The piston of an air cylinder runs in this tube, clamped between two end caps. Measure z from one end face; sizes in mm.
- The caps' faces are 199 apart. Each has a 39.9 spigot reaching 8 inside, with a 36 x 2 O-ring in a 36.8 groove that starts 3.2 from the face.
- The piston's lip seals work in a 40 bore and are 40.9 across when free. They go in from an end.
- Four tie rods pass outside; keep within 47 diameter.
- Internal pressure 10 bar; the tie rods clamp the tube with 16.7 kN.
- Switches outside must sense a magnet in the piston.
- Filtered air without oil, -20 to +80 °C.
- 12,000 a year.

The magnet rules out ordinary steel, so the tube is aluminium 6063-T6. It is drawn stock, sawn and faced to 199 mm. The bore is honed to 40 mm for the lips and anodised against wear.

The outside is 45 mm, a 2.5 mm wall. Pressure needs little of it: 1 × 40 / (2 × 2.5) = 8 MPa. The clamp asks more, 16.7 kN on the 222 mm² left at the chamfered end, or 75 MPa.

Each mouth opens at 20° over 1.5 mm to 41.1 mm. That is wider than the free lips, so they aren't cut on the way in, and it ends well before the O-ring's place at 3.2 mm. Both ends are alike, so the tube can't be fitted the wrong way round.

The part in build123d (millimetres):

```python
"""Barrel."""

import math
from build123d import *

BORE = 40
STROKE = 160
BODY_L = 105 + STROKE  # ISO 15552, over the cap faces
CAP_L = 33
BREAK = 0.3
BARREL_D = 45
BARREL_L = BODY_L - 2 * CAP_L
BARREL_LEAD_L, BARREL_LEAD_ANGLE = 1.5, 20


def slope(degrees):
    return math.tan(math.radians(degrees))


def section(*points):
    """Half section of a round piece, from (diameter, z) corners."""
    with BuildSketch(Plane.XZ) as half:
        with BuildLine():
            Polyline(*[(d / 2, z) for d, z in points], close=True)
        make_face()
    return half.sketch


def flare(d, length, degrees):
    """The diameter that a cone reaches from d over that length."""
    return d + 2 * length * slope(degrees)


def rims(part, d, z):
    """The circular edges of that diameter at that height."""
    return [e for e in part.edges().filter_by(GeomType.CIRCLE) if abs(2 * e.radius - d) < 0.01 and abs(e.arc_center.Z - z) < 0.01]


mouth = flare(BORE, BARREL_LEAD_L, BARREL_LEAD_ANGLE)
with BuildPart() as barrel:
    revolve(section((mouth, 0), (BARREL_D, 0), (BARREL_D, BARREL_L), (mouth, BARREL_L), (BORE, BARREL_L - BARREL_LEAD_L), (BORE, BARREL_LEAD_L)), Axis.Z)
    chamfer(rims(barrel, BARREL_D, 0) + rims(barrel, BARREL_D, BARREL_L), BREAK)

result = barrel.part
```
